- Lets a shaft turn at 540 rpm inside a plastic guard cone that stands still, and fixes the cone lengthwise.
- x = 0 is the middle of the shaft's groove; +x points to the guard tube. Angles are from the cone's key.
- Groove: 60 mm across, 6.5 mm wide, in a 64 mm hub. The ring must get over the hub.
- Cone's inner wall: radius 43.6 at x = −17.5, falling evenly to 40.8 at a ledge at x = 7.5. The wall is 2.5 mm thick.
- Three windows in that wall at 60°, 180° and 300°, 8 mm wide, from x = −17.5 to −9.5, square at the first edge.
- Key: 2.2 mm thick, from the wall in to radius 38, x = −20 to the ledge. The cone arrives from +x.
- Grease comes through the wall at 180°, x = 0.5.
- Up to 650 N endways; the cone must come off with a screwdriver.
- 100,000 a year, outdoors.

The rubbing speed is π × 0.06 × 9 = 1.7 m/s, light work for greased acetal on steel, and a moulding can hold every feature in one piece.

The ring is split, so it springs over the hub. Its 60.5 mm bore and 6 mm foot run in the groove. The split is 2.8 mm wide and opens into a funnel toward +x. The arriving key finds it and lines up catches, windows and the grease duct, which is 2.5 mm across.

Three arms, 2 mm thick, reach back along the cone's wall and end in barbs that snap into the windows. A screwdriver bends them in, and 0.8 mm of play gives the barbs room to swing. A push on the cone goes from its ledge into the ring's rim. A pull goes into the barbs and drives them outward, so they hold harder. At 650 N three faces of about 15 mm² see 14 MPa.

The model, in CadQuery:

```python
"""Bearing ring. Split, to spring over the yoke's hub into its groove. A push on the guard goes into its rim; a pull, into the tips of its catches, which it drives outward. Here the middle of the groove lies at x = 120, and the cone's key on +z."""

import math

import cadquery as cq

GROOVE_D = 60
WALL = 2.5
RIM_R = 70
RECESS = 85
TAPER_R = 48
LIP = 130
LIP_R = 43
CATCHES = 3
WINDOW_AT = 102.5
THROAT, LEDGE = RECESS - WALL, LIP - WALL
RING_FOOT, RING_AT, RING_FACE, RING_RIM = 117, 119.5, 123, 2.8  # its foot runs in the groove
RING_PLAY, SKIN_PLAY, LEDGE_PLAY = 0.25, 0.15, 0.2  # to the groove, to the cone's wall and to its ledge
RING_SPLIT = 2.8
FUNNEL_W = 20
GREASE_AT = 120.5
DUCT_D = 2.5
CATCH_T, CATCH_W, CATCH_TAPER, BARB_R, BARB_W, BARB_L = 2, 16, 4, 45.8, 6.6, 4
CATCH_PLAY = 0.8  # a barb swings forward as it is bent in
GATE_FLAT = 41.3  # keeps the scar of the gate clear of the cone
BARB_AT = WINDOW_AT + CATCH_PLAY


def turned(outline):
    """A body of revolution from (x, radius) corners."""
    return cq.Workplane("XY").polyline(outline).close().revolve(360, (0, 0, 0), (1, 0, 0))


def throat(x):
    """The inside radius of a cone's ribbed part."""
    return TAPER_R - WALL + 0.3 + (LIP_R - TAPER_R) * (x - THROAT) / (LEDGE - THROAT)


CATCH_ANGLES = [360 * (k + 0.5) / CATCHES for k in range(CATCHES)]


def blade(root, thickness, draft=0.7, toward=1):
    """A radial plate in the xz plane that thins along x (toward=-1: along -x) with the mould's draft."""
    length = 65
    tip = root + toward * length
    root_y = thickness / 2
    tip_y = root_y - length * math.tan(math.radians(draft))
    return (
        cq.Workplane("XY")
        .polyline([(root, -root_y), (tip, -tip_y), (tip, tip_y), (root, root_y)])
        .close()
        .extrude(RIM_R)
    )


def ring_skin(x, under=0):
    return x, throat(x) - SKIN_PLAY - under


def catch_strip():
    """The width of a catch, which narrows from the ring toward the cone's rim."""
    return blade(RING_AT, CATCH_W, CATCH_TAPER, toward=-1)


def grease_duct():
    """From under the cone's nipple to the groove."""
    return (
        cq.Workplane("XZ", origin=(GREASE_AT, 0, -GROOVE_D / 2))
        .polyline([(0, 0), (DUCT_D / 2, 0), (DUCT_D / 2 + 0.7, -50), (0, -50)])
        .close()
        .revolve(360, (0, 0, 0), (0, 1, 0))
    )


bore, end = GROOVE_D / 2 + RING_PLAY, LEDGE - LEDGE_PLAY
_, rim = ring_skin(end, RING_RIM)

arm = turned([
    ring_skin(RING_AT), ring_skin(BARB_AT), ring_skin(BARB_AT, CATCH_T),
    ring_skin(RING_AT - 2, CATCH_T), ring_skin(RING_AT, CATCH_T + 1),
]).intersect(catch_strip())

barb = turned([
    ring_skin(BARB_AT, 1), (BARB_AT, BARB_R), (BARB_AT + 1, BARB_R - 0.05),
    ring_skin(BARB_AT + BARB_L, 0.3), ring_skin(BARB_AT + BARB_L, 1),
]).intersect(blade(BARB_AT, BARB_W))

# round the grease duct
pad = turned([
    (RING_FOOT, bore + 1), (RING_AT, bore + 1), ring_skin(RING_AT, 1), ring_skin(RING_FOOT, 1),
]).intersect(blade(RING_AT, 2 * DUCT_D, 2, toward=-1))

ring = turned([
    (RING_AT, bore), (RING_FACE, bore + 0.05), (RING_FACE, rim - 0.2), (end, rim),
    ring_skin(end, 0.7), ring_skin(end - 0.7), ring_skin(RING_AT),
    (RING_AT, bore + 2.6), (RING_FOOT, bore + 2.5), (RING_FOOT, bore + 0.05),
]).union(pad.rotate((0, 0, 0), (1, 0, 0), 180))

# the split, with a funnel for the cone's key
split = (
    cq.Workplane("XY")
    .polyline([
        (RING_FOOT - 1, -RING_SPLIT / 2 - 0.1), (RING_AT, -RING_SPLIT / 2), (LEDGE, -FUNNEL_W / 2),
        (LEDGE, FUNNEL_W / 2), (RING_AT, RING_SPLIT / 2), (RING_FOOT - 1, RING_SPLIT / 2 + 0.1),
    ])
    .close()
    .extrude(RIM_R)
)
ring = ring.cut(split)

catch = arm.union(barb)
for angle in CATCH_ANGLES:
    ring = ring.union(catch.rotate((0, 0, 0), (1, 0, 0), angle))

ring = ring.cut(grease_duct())

gate = (
    cq.Workplane("XY")
    .box(20, 2, 20)
    .translate((0, -1, 0))
    .rotate((0, 0, 0), (0, 0, 1), 1)
    .translate((RING_AT, -GATE_FLAT, 0))
)
result = ring.cut(gate)
```
